A shear for 3 m sheet drops its offcuts behind a rising blade carrier. This part leads them out at the back. Heights are from the floor; y runs rearwards from the carrier's rear face.

- Take strips up to 3,050 x 500 x 1.0 mm (12 kg) past a cabinet that reaches y = 211 and a height of 524 mm.
- Close the gap below the carrier, whose lower edge rises to 747 mm.
- The back gauge's fence comes to y = 0.5, with its lower edge at 760 mm.
- Support: a 40 mm square tube along the machine. Its upper face tilts 30 degrees down to the rear; the middle of that face is at y = 63, height 678 mm.
- Two cylinder forks, 48 mm wide and 1,088 mm either side of mid-length, travel with the carrier and reach y = 18.
- The stands are 3,180 mm apart.
- Unheated, dusty shop; 100 a year.

Offcuts must slide clear of the cabinet, and none may fall between chute and carrier. One 2 mm sheet of S235, laser-cut and bent on a long brake, does this without a die, which suits 100 a year.

The sheet follows the tube's 30 degrees and ends 35 mm behind the cabinet. At the front it turns up into an upstand, 2.5 mm behind the carrier. The upstand's top is at 752 mm: 5 mm above the carrier's lower edge at the top of the stroke, and 8 mm under the gauge's fence.

Behind the tube 190 mm of sheet is unsupported, so an 18 mm lip is bent down along the rear edge to stiffen it. It also turns the cut edge away from hands.

Two notches, 54 mm wide, let the cylinder forks through with 3 mm at each side. They run back to y = 21, 3 mm beyond the forks' pins. The chute is 3,004 mm long, so a full strip of 3,050 mm overhangs it by 23 mm at each end. It is carried all the same, and has 65 mm to each stand.

CAD program (FreeCAD, mm):

```python
"""Chute. Offcuts slide down it to the rear.

The origin is the middle of its rear edge, 245 behind the carrier's rear face and 574 above the floor.
CUT_Y and the first number of CHUTE_EDGE count y from the machine's bend line, 45 in front of that face.
"""

from math import cos, radians, tan
import FreeCAD as App
import Part
from FreeCAD import Vector

SIDES = (-1, 1)
CHUTE_HALF, CHUTE_EDGE, CHUTE_SLOPE, CHUTE_LIP, CHUTE_T, LONG_BEND = 1502, (290, 574), 30, 18, 2, 4
CHUTE_GAP, CHUTE_TOP = 2.5, 752  # its upstand laps the carrier over the whole stroke
CUT_Y = 45
LIFT_X = 1088
CLEVIS_ROOM = (54, 21, 37)  # chute and fence are notched for each lift clevis: width, depth behind the carrier, height in the fence


def bend(sheet, corners, r):
    """Rounds the long edges of the sheet that start at the corners."""
    edges = [e for e in sheet.Edges if e.Length > CHUTE_HALF
             and any((v.Point - c).Length < 1e-4 for v in e.Vertexes for c in corners)]
    return sheet.makeFillet(r, edges)


carrier, (width, depth, _) = CUT_Y - CHUTE_EDGE[0], CLEVIS_ROOM
front, top = carrier + CHUTE_GAP + CHUTE_T / 2, CHUTE_TOP - CHUTE_EDGE[1]
knee = -front * tan(radians(CHUTE_SLOPE))

# The two skins of the sheet, half its thickness either side of its middle line
half = CHUTE_T / 2
rise = half * tan(radians(90 - CHUTE_SLOPE) / 2)
upper, lower = [
    [
        Vector(-CHUTE_HALF, front + side * half, top),
        Vector(-CHUTE_HALF, front + side * half, knee + side * rise),
        Vector(-CHUTE_HALF, side * half, side * rise),
        Vector(-CHUTE_HALF, side * half, -CHUTE_LIP),
    ]
    for side in (1, -1)
]
section = Part.Face(Part.makePolygon(lower + upper[::-1] + lower[:1]))
chute = section.extrude(Vector(2 * CHUTE_HALF, 0, 0))
chute = bend(chute, [upper[1], lower[2]], LONG_BEND)
chute = bend(chute, [lower[1], upper[2]], LONG_BEND + CHUTE_T)

notch_end = (carrier + depth) / cos(radians(CHUTE_SLOPE))
for s in SIDES:
    notch = Part.makeBox(width, notch_end - 2 * front, 2 * top, Vector(s * LIFT_X - width / 2, 2 * front, -top))
    notch.rotate(Vector(0, 0, 0), Vector(1, 0, 0), -CHUTE_SLOPE)
    chute = chute.cut(notch)

result = chute
Part.show(result)
```
